Please design the nut that tightens a two-ferrule joint on 6.35 ±0.13 mm tube. The body's end face is the datum. Its male 7/16-20 UNF thread runs 7.4 mm back from there, and a hexagon begins at 10.5 mm. Ahead of the face, the rear ferrule's drive face starts 5.0 mm away when finger tight. That face slopes 15° from square, from 7.1 mm at its bore to a 9.5 mm flange that the nut must centre.

The tube's stop is 7.6 mm inside the body, and the tube must enter 15.2 mm from the nut's outer end. Tightening takes 1¼ turns, about 10 kN and 13 N·m, and on the usual tube the front ferrule may swell to 9.6 mm. The nut must never bottom. It is undone and remade ten times without grease, on lines at up to 538 °C, using inch spanners. Yearly need: 5,000.

The tube's entry fixes the outer lip: 15.2 less 7.6 and 5.0 leaves about 2.6 mm, so I make the lip 2.5 with a 6.6 mm bore. From there a 15° shoulder rises to the 9.8 mm core and drives the ferrule squarely. The lip's root shears at about 111 MPa under 10 kN.

The core leaves 0.15 mm a side round the rear flange and 0.1 mm round the swollen front ferrule. At 12.7 mm long, the nut engages 5.1 mm of thread finger tight, about three full turns after the chamfers. It ends 3.8 mm short of the hexagon. The 7.2 mm thread still has 0.5 mm to spare after tightening, and 2.6 mm of plain core gives the threading tool room before the shoulder.

I turn it in 316 from bar and mill the flats to 14.29 mm, 9/16 inch. Silver inside stops the threads galling.

CAD program (build123d, mm):

```python
"""Tube nut. z runs from its outer end, where the tube enters, towards the body, whose end face is at z = 7.6 finger tight."""

from math import radians, tan
from build123d import *

BREAK = 0.2
BORE_CHAMFER = 0.3
NUT_CHAMFER = 30
PORT_THREAD = 11.11
PORT_MINOR = 9.8
DRIVE_ANGLE = 15  # the nut's shoulder centres the back ferrule
TN_AF, TN_CORNERS, TN_L, TN_LIP = 14.29, 16.3, 12.7, 2.5
TN_BORE = 6.6  # passes the largest tube after plating
TN_COLLAR_D, TN_COLLAR_L, TN_COLLAR_R = 13.6, 2.6, 0.6
TN_THREAD_L = 7.2  # enough for 1 1/4 turns past finger tight


def slope(angle):
    return tan(radians(angle))


def cone_length(large, small, angle):
    return (large - small) / 2 / slope(angle)


def section(*points):
    """A half section to revolve, from corners given as (diameter, z)."""
    with BuildSketch(Plane.XZ, mode=Mode.PRIVATE) as half:
        Polygon(*[(d / 2, z) for d, z in points], align=None)
    return half.sketch


def rims(piece, *places):
    """The circular edges at each (diameter, z)."""
    circles = piece.edges().filter_by(GeomType.CIRCLE)
    return [e for e in circles for d, z in places if abs(2 * e.radius - d) + abs(e.arc_center.Z - z) < 1e-4]


def hexagon(af, corners, z0, z1, angle):
    """A hexagon with its corners turned off, and chamfered at both ends."""
    face = af - BREAK
    drop = (corners - face) / 2 * slope(angle)
    with BuildPart(mode=Mode.PRIVATE) as bar:
        with BuildSketch(Plane.XY.offset(z0)):
            RegularPolygon(af / 2, 6, major_radius=False, rotation=30)
        extrude(amount=z1 - z0)
        revolve(section((0, z0), (face, z0), (corners, z0 + drop), (corners, z1 - drop), (face, z1), (0, z1)), Axis.Z, mode=Mode.INTERSECT)
    return bar.part


drive = cone_length(PORT_MINOR, TN_BORE, 90 - DRIVE_ANGLE)
with BuildPart() as nut:
    add(hexagon(TN_AF, TN_CORNERS, TN_COLLAR_L, TN_L, NUT_CHAMFER))
    with BuildSketch():
        Circle(TN_COLLAR_D / 2)
    extrude(amount=TN_COLLAR_L)
    fillet(rims(nut, (TN_COLLAR_D, 0)), TN_COLLAR_R)
    revolve(section((0, 0), (TN_BORE, 0), (TN_BORE, TN_LIP), (PORT_MINOR, TN_LIP + drive), (PORT_MINOR, TN_L), (0, TN_L)),
            Axis.Z, mode=Mode.SUBTRACT)
    with Locations((0, 0, TN_L)):
        Hole(PORT_THREAD / 2, TN_THREAD_L)
    chamfer(rims(nut, (TN_BORE, 0)), BORE_CHAMFER)
    chamfer(rims(nut, (PORT_THREAD, TN_L)), BREAK)

result = nut.part
```
